- Carries a chain sheave on one side of a hanger plate, and a light hose or cable pulley on the other, at the top of a lifting mast.
- Datum: the chain's plane, z = 0.
- The sheave turns on a roller bearing of 30 mm bore and 20 mm width, centred on the datum.
- The hanger is 20 mm thick, from z = 16 to 36, in weldable steel, with a 30.3 mm hole.
- The pulley is 24 mm wide, centred at z = 49. It turns directly on the pin in a 30.16 mm bore.
- The chain loads the sheave with 18 kN at the rated load, and with 23 kN when the relief valve opens.
- Bearing and pulley must be replaceable with the pin in place.
- 400 a year.

The pin is a cantilever, so I keep the chain close to the hanger. At its face, 23 kN x 16 mm / 2,651 mm³ gives 139 MPa in a 30 mm section. S355 bears that and can be welded into the hanger, which a harder pin steel would make risky.

It is turned from bar in two chuckings. A 38 mm collar, 6 mm long, does two jobs: it seats against the hanger for welding, and it is the shoulder for the bearing's inner ring. A standard 30 mm circlip holds the bearing on its other side, in a groove that starts at z = -10.

Beyond the hanger the pin stays at 30 mm, so the pulley slides on from the end. A second circlip at z = 61.3 leaves it 0.3 mm on that side and 1 mm toward the hanger. Both ends have 1 mm chamfers to lead the parts on.

The part in FreeCAD (millimetres):

```python
"""Sheave pin. Carries a chain sheave and, beyond the hanger, a pulley; z = 0 is the chain's plane."""

import FreeCAD as App
import Part
from FreeCAD import Vector

CIRCLIP = {16: (15.2, 1), 20: (19, 1.2), 25: (23.9, 1.2), 30: (28.6, 1.5), 35: (33, 1.5)}  # DIN 471: groove, thickness
CHAIN_X = 222
PIN_D = 30
HANGER_X = 238
PULLEY_X = 271
PULLEY_W = 24


def turned(corners):
    """Revolves corners (radius, z) into a solid."""
    points = [Vector(radius, 0, z) for radius, z in corners]
    face = Part.Face(Part.makePolygon(points + points[:1]))
    return face.revolve(Vector(0, 0, 0), Vector(0, 0, 1), 360)


def groove(d, z, way=1):
    root, t = CIRCLIP[d]
    low = z if way > 0 else z - t - 0.1
    return [(d / 2, low), (root / 2, low), (root / 2, low + t + 0.1), (d / 2, low + t + 0.1)]


r, collar, clip = PIN_D / 2, HANGER_X - CHAIN_X, PULLEY_X + PULLEY_W / 2 + 0.3 - CHAIN_X
pin = turned([(0, -15), (r - 1, -15), (r, -14), *groove(PIN_D, -10, -1), (r, 10), (19, 10), (19, collar), (r, collar), *groove(PIN_D, clip), (r, clip + 4), (r - 1, clip + 5), (0, clip + 5)])

result = pin
Part.show(result)
```
